A boxed therapy kit lies in a formed tray under a hinged board lid. This part lines the lid and keeps the contents from rattling against it.

- Datum: the middle of the lid's hinge crease, on the inside face; y runs toward the front.
- The flat lid panel is 354 mm long and runs from y = 0 to the front crease at y = 238.5. Both creases must stay free to fold.
- With the lid shut, the liner passes between the box's end walls, whose inner faces lie at x = ±173, and between its front and back walls, whose inner faces are 234 mm apart.
- The tray's flat rim then lies 1 to 1.5 mm below the lid's inside face and should be held down lightly.
- If the box is turned over, 2.2 kg of contents may rest on the liner.
- Indoor storage; 20,000 a year.

The liner has to touch the tray's rim all round without keeping the lid from shutting, so it is soft sheet: 2 mm foam in a gap of 1 to 1.5 mm, squeezed by at least 0.5 mm. Spread over the sheet, the 22 N of an upturned kit is less than 0.3 kPa.

It measures 342 x 231.5 mm. That leaves 2 mm to each end wall, 3 mm to the hinge crease and 4 mm to the front crease, so no foam is trapped in a fold. Between the front and back walls it has 2.5 mm of room in all. Corners are rounded to 1 mm.

The foam is self-adhesive and cut on a steel-rule die. A plain outline needs no other tool, and the sheet is pressed straight onto the board.

CAD program (build123d, mm):

```python
"""Lid foam."""

import math
from build123d import *

BOX_L = 350
LID_W = 238.5
FOAM_T = 2


def spot(place, x=0, y=0, z=0):
    return (place * Pos(x, y, z)).position


def way(place, x=0, y=0, z=0):
    return spot(place, x, y, z) - spot(place)


def allowance(angle, radius, t):
    return math.radians(abs(angle)) * (radius + t / 2)


def span(face, x):
    """From where to where the face reaches across, at x."""
    ys = [v.Y for v in ShapeList(face.intersect(Edge.make_line((x, -1000), (x, 1000)))).vertices()]
    return min(ys), max(ys)


def bent_parts(blank, t, folds):
    parts = []
    for bend in folds:
        place, angle, radius, half = bend["place"], bend["angle"], bend["radius"], bend["width"] / 2
        length, centre = allowance(angle, radius, t), radius + t if angle > 0 else -radius
        between = lambda x0, x1: place * Face(Wire.make_polygon([(x0, -half), (x1, -half), (x1, half), (x0, half)]))
        turned = lambda share: place * Pos(0, 0, centre) * Rot(0, -angle * share, 0) * Pos(0, 0, -centre)
        zone = place.inverse() * blank.intersect(between(0, length)).faces()[0]
        steps = max(4, round(abs(angle) / 12))
        spans = [span(zone, min(max(length * k / steps, 0.001), length - 0.001)) for k in range(steps + 1)]
        cuts = [turned(k / steps) * Wire.make_polygon([(0, a, 0), (0, b, 0), (0, b, t), (0, a, t)]) for k, (a, b) in enumerate(spans)]
        if all(math.dist(spans[0], other) < 0.001 for other in spans):
            parts.append(Solid.revolve(Face(cuts[0]), abs(angle), Axis(spot(place, 0, 0, centre), way(place, 0, -angle))))
        else:
            parts.append(Solid.make_loft(cuts))
        beyond = blank.intersect(between(length, 2000)).faces()[0]
        parts += [turned(1) * Pos(-length, 0, 0) * place.inverse() * part for part in bent_parts(beyond, t, bend["then"])]
        blank = blank.cut(between(0, 2000)).faces()[0]
    return [Solid.extrude(blank, (0, 0, t)), *parts]


def folded(blank, t, folds=()):
    """The piece that a flat blank on z = 0 becomes."""
    first, *others = bent_parts(blank.faces()[0], t, folds)
    with BuildPart() as piece:
        add(first.fuse(*others, tol=0.01) if others else first)
    return piece.part


def pattern(points, radius=0):
    """A flat blank with straight edges; a corner (x, y, r) has a radius of its own."""
    with BuildSketch() as blank:
        corners = [p[:2] for p in points]
        area = sum(a[0] * b[1] - a[1] * b[0] for a, b in zip(corners, corners[1:] + corners[:1]))
        Polygon(*(corners if area > 0 else corners[::-1]), align=None)
        for x, y, *own in points:
            if r := own[0] if own else radius:
                fillet(blank.vertices().sort_by_distance((x, y, 0))[0], r)
    return blank.sketch


def lid_foam_blank():
    x = BOX_L / 2 - 4
    return pattern([(-x, 3), (x, 3), (x, LID_W - 4), (-x, LID_W - 4)], 1), FOAM_T, []


result = folded(*lid_foam_blank())
```
